- Piston of a small hydraulic damper that brakes an artificial knee.
- Datum: the rod's shoulder, against which the piston is screwed; distances downward, mm.
- Rod: 7.96 diameter, chamfered to 7.56 at the shoulder, with an M6 x 1 end 9 long below the shoulder.
- Bore: 22, aluminium. With the rod fully out, the bore's top edge is 2 below the shoulder, with a lead-in 0.8 deep; above it the bore is 23. The seal must stay in the 22 bore.
- Stroke 29. With the rod fully in, a fixed valve body stands 11 below the shoulder.
- A coil spring, 20 outside and 17 inside, pushes up from below with 35 to 62 N and needs centring.
- Pressure: 175 bar from below, 6.65 kN. Hydraulic oil, up to about 90 °C.
- Millions of short strokes. 4,000 a year.

Sliding for years in an aluminium bore calls for a bearing metal: phosphor bronze, turned with skirt, groove and thread in one chucking so that all run true.

The skirt is 21.92 mm in diameter and 7.5 long, which guides it with 0.04 a side. A 19 x 1.5 O-ring sits in a groove 3 wide with a 19.6 floor, so it is squeezed from 1.5 to 1.2. A split PTFE back-up ring 1 thick lies above it in the same groove. The groove runs from 3.4 to 6.4 below the shoulder. When the rod is out, the bore's lead-in ends 2.8 below the shoulder, so both rings stay in the 22 bore with 0.6 to spare.

A groove 2 wide would do for the O-ring alone, but a sliding O-ring needs the back-up ring at 175 bar: without it the oil would press the O-ring into the gap, up to 0.08 wide when the piston lies to one side, and wear it away until the brake leaks. The pressure comes from below, so the PTFE ring must go in above the O-ring.

A 16.4 mm boss, 2 high, centres the spring with 0.3 a side. The piston is then 9.5 long and clears the valve body by 1.5 at full stroke.

The M6 thread runs right through, so it is assembled with threadlocker, which keeps oil from creeping along it and the piston from unscrewing. The rod's shoulder is narrow: its 17 mm² sees about 400 MPa at full pressure and may bed into the bronze. That is the weak spot of the joint, which needs a pressure test.

The part in FreeCAD (millimetres):

```python
"""Piston. Z points up, and the rod's shoulder is at Z = 114."""

import FreeCAD as App
import Part
from FreeCAD import Vector

LEAD = 0.5  # lead-in chamfer
PLAY = 0.04  # running fits, off the shaft
BORE_D = 22
RING_GROOVE_D, RING_GROOVE_W = 19.6, 3  # O-ring 19 x 1.5, with a split PTFE back-up ring 1 thick above it
PISTON_LOW, PISTON_TOP, PISTON_RING_Z, SPRING_GUIDE_D = 106.5, 114, 109.1, 16.4  # the rod's shoulder bears on PISTON_TOP
ROD_THREAD = 6
SLIDE_R = BORE_D / 2 - PLAY
PISTON_OUTSIDE = [(SLIDE_R - LEAD, PISTON_TOP), (SLIDE_R, PISTON_TOP - LEAD), (SLIDE_R, PISTON_LOW + LEAD), (SLIDE_R - LEAD, PISTON_LOW),
                  (SPRING_GUIDE_D / 2, PISTON_LOW), (SPRING_GUIDE_D / 2, PISTON_LOW - 1.5), (SPRING_GUIDE_D / 2 - LEAD, PISTON_LOW - 2)]


def half_section(*points):
    """The section of a turned piece, to revolve about Z."""
    return Part.Face(Part.makePolygon([Vector(r, 0, z) for r, z in (*points, points[0])]))


def ring_section(inner_d, outer_d, low, high):
    return half_section((inner_d / 2, low), (outer_d / 2, low), (outer_d / 2, high), (inner_d / 2, high))


def groove(piece, root_d, middle, width):
    """Feature: a groove round the outside of a turned piece."""
    section = ring_section(root_d, root_d + 10, middle - width / 2, middle + width / 2)
    return piece.cut(section.revolve(Vector(0, 0, 0), Vector(0, 0, 1), 360))


section = half_section(*PISTON_OUTSIDE, (ROD_THREAD / 2, PISTON_OUTSIDE[-1][1]), (ROD_THREAD / 2, PISTON_TOP))
piston = section.revolve(Vector(0, 0, 0), Vector(0, 0, 1), 360)
piston = groove(piston, RING_GROOVE_D, PISTON_RING_Z, RING_GROOVE_W)

result = piston
Part.show(result)
```
